This is the tyre for the driven wheels of a 175 g classroom robot that carries up to 50 g. It runs on tables and smooth floors, indoors.

The ABS rim is 36.6 mm in diameter and 9 mm wide. Round its middle runs a bead 0.6 mm high and 2.4 mm wide. The tyre must stay on without glue and be replaceable by hand.

The outside diameter is fixed at 43 mm by the axle height of 21.5 mm. Measured from the wheel's mid-plane, the chassis edge lies 6 mm inboard, so keep the tyre off it.

Grip matters most. The robot turns by dragging a slippery plastic nose roller sideways, and with the full load needs nearly six times that roller's friction. Make 6,000 a year.

Grip on smooth floors and a stretch fit both point to soft natural rubber, moulded in two halves.

The bore is 35.8 mm on a 36.6 mm rim, about 2 % under size, so the tyre holds itself by tension. A groove inside takes the rim's bead and stops it from walking off sideways. It can still be stripped off the mould's core, and off the rim, by stretching.

The section is 9 mm wide, flush with the rim and 1.5 mm clear of the chassis. On the rim, 1.8 mm of rubber is left between the tread grooves and the bead.

The outside is moulded at 42.3 mm, as the tyre grows when it is stretched over the rim. Rubber keeps its volume, so at the same width the fitted diameter is √(42.3² − 35.8² + 36.6²) = 43.0 mm. A tyre moulded at 43 mm would grow to about 43.7 mm, 0.7 mm over the fixed diameter.

The tread is shallow, 0.8 mm, as there is no loose ground to dig into. It has two rows of 30 slanted blocks, staggered so that the grooves of the two rows do not meet the floor together. A 1 mm groove between the rows takes the mould's parting line, which keeps flash off the running surface. The shoulders are bevelled by 1 mm.

The part in build123d (millimetres):

```python
"""Tyre, as moulded. The bore is 2 % under the rim; the tread grows to TYRE_D when fitted"""

from math import radians, tan
from build123d import *

SIDES = (-1, 1)
DRAFT = 1
TYRE_D, TYRE_W, TYRE_STRETCH, TYRE_SHOULDER = 43, 9, 0.4, 1
TREAD_GROWTH = 0.35  # on the tread's radius, as the bore stretches over the rim
TREAD_BLOCKS, TREAD_DEPTH, TREAD_GROOVE, TREAD_SLANT = 30, 0.8, 1, 28
RIM_D = 36.6
BEAD_H = 0.6
BEAD_W = 2.4


def rounded_outline(*corners):
    """A face through corners (x, y) or (x, y, radius)."""
    with BuildSketch() as outline:
        Polygon(*[c[:2] for c in corners], align=None)
        for x, y, radius in (c for c in corners if len(c) == 3):
            fillet(outline.vertices().sort_by_distance((x, y, 0))[0], radius)
    face = outline.face()
    return face if face.normal_at().Z > 0 else -face


def revolved(*corners):
    """A solid of revolution about Z through corners (r, z) or (r, z, radius)."""
    with BuildPart() as solid:
        revolve(Plane.XZ * rounded_outline(*corners), Axis.Z)
    return solid.part


def rim_profile(shrink=0):
    """The tyre's seat from the outer face to the inner one, as (r, z)."""
    r, lean = RIM_D / 2 - shrink, (TYRE_W - BEAD_W) / 2 * tan(radians(DRAFT))
    upper = [(r, TYRE_W / 2), (r + lean, BEAD_W / 2), (r + BEAD_H - 0.05, BEAD_W / 4)]
    return [*upper, (r + BEAD_H, 0), *[(a, -b) for a, b in reversed(upper)]]


r, half, g = TYRE_D / 2 - TREAD_GROWTH, TYRE_W / 2, TREAD_GROOVE / 2
with BuildPart() as tyre:
    add(revolved(*rim_profile(TYRE_STRETCH), (r - TYRE_SHOULDER, -half), (r, TYRE_SHOULDER - half), (r, -g), (r - TREAD_DEPTH, -g),
                 (r - TREAD_DEPTH, g), (r, g), (r, half - TYRE_SHOULDER), (r - TYRE_SHOULDER, half)))
    for side in SIDES:  # two staggered rows of slanted grooves
        run = half * tan(radians(TREAD_SLANT)) / 2
        groove = rounded_outline((run - g, 0), (run + g, 0), (g - run, side * half), (-g - run, side * half))
        cutter = extrude(Plane.YZ.offset(r - TREAD_DEPTH + 0.05) * groove, 2 * TREAD_DEPTH, mode=Mode.PRIVATE)
        with PolarLocations(0, TREAD_BLOCKS, side * 90 / TREAD_BLOCKS):
            add(cutter, mode=Mode.SUBTRACT)

result = tyre.part
```
